A wafer's front face carries devices, so the upper arm of these hand tweezers may press on it only within 4 mm of the rim, with as little contact as possible. Measured from the lower jaw's front (x) and the plane where the two heels join (z), the 0.28 mm wafer lies on a 6.5 mm wide seat at z = -7.2, flat from x = 1.4 to a 0.35 mm high stop at x = 5.9; behind that the lower arm climbs from x = 6.3, z = -6.9 to x = 6.9, z = -3.6, then runs level. The heels meet flat from x = 115 to 130, 10 mm wide. At rest the jaws stand at least 5 mm apart, and each arm bends through half the gap under less than 3 N at x = 65. The jaws meet 3° nose-down and tilt up to 5° the other way in a hard squeeze, with 6 N between them. We need 10,000 a year, washable in solvents.

Small contacts must stay on the wafer while the jaw's angle changes by 8°. Three teeth do this, each 1.5 mm wide with 1 mm slots between, so some of the face between them stays visible.

Their toes are rounded to 2 mm. The sole rises at 10° in front and 5° behind, which covers both tilts without an edge touching. The toes lie near x = 2.5, about 3 mm inside the rim, and rest 5.9 mm above the seat. With 2 N on each tooth, the 0.37 mm root sees 2 × 1.5 / (1.5 × 0.37²/6) = 88 MPa.

The head steps down 5.2 mm, with its riser ahead of the lower one, so the teeth land before the heads meet.

The arm is coined from 1.2 mm 316L strip, which resists the wash and hardens as it thins to a 0.8 mm spring. The slots are cut in the trim while the head is flat. The step is then pressed and all three soles are ground together.

CAD program (build123d, mm):

```python
"""Upper arm."""

from math import radians, tan
from build123d import *

UP, DOWN = 1, -1  # the way that an arm's ridged outer face looks
LENGTH = 130
STOCK = 1.2  # the grip keeps the strip's thickness
THIN = 0.8  # heel, spring and head are coined down to this
EDGE_R = 0.3
HEEL_W, HEAD_W, NECK_W = 10, 6.5, 3.4
HEEL_X = LENGTH - HEEL_W / 2
HEAD_X, FLARE_X, NECK_X, SPRING_X, ROOT_X = 10.5, 12.5, 15, 100, 115
FLARE_R = 3
RUN_ON = 3  # the outline runs on past the jaws, which are then cut to length
WIDTHS = [(NECK_X, NECK_W), (22, NECK_W), (33, 4), (50, 6.6), (70, 8.6),  # x, width
          (85, 8.3), (SPRING_X, 8), (112, 9), (HEEL_X, HEEL_W)]
HEAD_LIFT, SPRING_LIFT = 3.6, 0.45
BOW = [(HEAD_X, HEAD_LIFT, THIN), (20, 3.7, 1), (38, 3.6, 1.15),  # x, lift of the inner face, thickness
       (52, 3.2, STOCK), (66, 2.65, STOCK), (84, 1.55, 1.1), (SPRING_X, SPRING_LIFT, THIN), (ROOT_X, 0, THIN)]
GRIP_X, GROOVES, GROOVE_PITCH = 44, 44, 1
GROOVE_R, GROOVE_DEPTH = 0.3, 0.15
GROOVE_FADE = 3  # the grooves run out over so many pitches at each end
GROOVE_DEPTHS = [GROOVE_DEPTH * min(i + 1, GROOVES - i, GROOVE_FADE) / GROOVE_FADE for i in range(GROOVES)]
RISER_ANGLE, BEND_R = 80, 0.8
PADDLE_RISER_X, PADDLE_STEP, PADDLE_T = 6.3, 3.3, 0.5
STOP_X = 5.9  # the ground seat ends in a square shoulder, 0.35 high, that stops the wafer's rim
PADDLE_Z = -HEAD_LIFT - PADDLE_STEP
SEAT_Z = PADDLE_Z - THIN + PADDLE_T
TEETH, TOOTH_W, SLOT_W, TOOTH_T = 3, 1.5, 1, 0.5
TEETH_X, TEETH_RISER_X, TEETH_STEP, SLOT_END_X = 2, 4.7, 5.2, 4.6
TOE_X, TOE_ANGLE, TOE_R = 2.5, 10, 2  # turned up and rounded, so that no edge meets the wafer
SOLE_ANGLE = 5  # rising behind the toes, which still bear when a hard squeeze bows the shanks
TEETH_Z = HEAD_LIFT + THIN - TEETH_STEP
TOE_Z = TEETH_Z - TOOTH_T
SOLE = [(TEETH_X, TOE_Z + (TOE_X - TEETH_X) * tan(radians(TOE_ANGLE))), (TOE_X, TOE_Z),  # x, z
        (STOP_X, TOE_Z + (STOP_X - TOE_X) * tan(radians(SOLE_ANGLE)))]
SLOT_YS = [(i - TEETH / 2) * (TOOTH_W + SLOT_W) for i in range(1, TEETH)]
HEEL_Z = THIN - PADDLE_Z  # the heel joint's height over the paddle's underside


def side_view(side, overrun=0):
    """An arm's section along its length: heel, bow and stepped head, run on at both ends by overrun."""
    tip_x, riser_x, jaw_z, step = {UP: (TEETH_X, TEETH_RISER_X, TEETH_Z, TEETH_STEP),
                                   DOWN: (0, PADDLE_RISER_X, PADDLE_Z, PADDLE_STEP)}[side]
    front, back = tip_x - overrun, LENGTH + overrun
    lean = step / tan(radians(RISER_ANGLE))
    setback = THIN * tan(radians(RISER_ANGLE / 2))
    radii = [BEND_R, BEND_R + THIN]
    with BuildSketch(Plane.XZ) as section:
        with BuildLine():
            inner = Spline([(x, side * lift) for x, lift, _ in BOW], tangents=[(1, 0), (1, 0)])
            outer = Spline([(x, side * (lift + t)) for x, lift, t in BOW], tangents=[(1, 0), (1, 0)])
            Polyline(inner @ 1, (back, 0), (back, side * THIN), outer @ 1)
            for x, z, bends in ((riser_x, jaw_z, radii), (riser_x + setback, jaw_z - THIN, radii[::-1])):
                FilletPolyline((front, z), (x, z), (x + lean, z + step), (HEAD_X, z + step), radius=bends)
            Line((front, jaw_z), (front, jaw_z - THIN))
        make_face()
    return section.sketch


def plan_view(margin=0):
    """The outline that both arms share, grown all round by margin."""
    front, head_y = -RUN_ON - margin, HEAD_W / 2 + margin
    with BuildSketch() as outline:
        with BuildLine():
            flank = Spline([(x, w / 2 + margin) for x, w in WIDTHS], tangents=[(1, 0), (1, 0)])
            FilletPolyline((front, head_y), (HEAD_X, head_y), (FLARE_X, NECK_W / 2 + margin), flank @ 0,
                           radius=FLARE_R)
            mirror(about=Plane.XZ)
            CenterArc((HEEL_X, 0), HEEL_W / 2 + margin, -90, 180)
            Line((front, -head_y), (front, head_y))
        make_face()
    return outline.sketch


def coined_arm(side, margin=0):
    """An arm as it is coined, before its jaw is cut and ground."""
    with BuildPart() as arm:
        extrude(side_view(side, overrun=2 * RUN_ON), amount=HEEL_W, both=True)
        extrude(plan_view(margin), amount=2 * HEEL_Z, both=True, mode=Mode.INTERSECT)
        # Rounded edge, which runs on from the heel all round the outer face
        heel_arcs = arm.edges().filter_by(GeomType.CIRCLE).filter_by_position(Axis.X, HEEL_X, LENGTH + STOCK)
        fillet(heel_arcs.sort_by(lambda edge: side * edge.center().Z)[-1], EDGE_R)
        # Grooves across the grip
        bow = arm.faces().filter_by(GeomType.EXTRUSION).sort_by(lambda face: side * face.normal_at().Z)[-1]
        spots = [bow.find_intersection_points(Axis((GRIP_X + i * GROOVE_PITCH, 0, 0), (0, 0, side)))[0][0]
                 for i in range(GROOVES)]
        with BuildSketch(Plane.XZ):
            with Locations([(p.X, p.Z + side * (GROOVE_R - depth)) for p, depth in zip(spots, GROOVE_DEPTHS)]):
                Circle(GROOVE_R)
        extrude(amount=HEEL_W, both=True, mode=Mode.SUBTRACT)
    return arm.part


with BuildPart() as arm:
    add(coined_arm(UP))
    split(bisect_by=Plane.YZ.offset(TEETH_X))
    # Soles with their rounded toes
    with BuildSketch(Plane.XZ):
        with BuildLine():
            FilletPolyline(*SOLE, radius=TOE_R)
            Polyline(SOLE[-1], (STOP_X, SEAT_Z), (TEETH_X, SEAT_Z), SOLE[0])
        make_face()
    extrude(amount=HEAD_W, both=True, mode=Mode.SUBTRACT)
    # Slots between the teeth
    with BuildSketch():
        with Locations([(0, y) for y in SLOT_YS]):
            SlotOverall(2 * SLOT_END_X, SLOT_W)
    extrude(amount=TEETH_STEP, both=True, mode=Mode.SUBTRACT)

result = arm.part
```
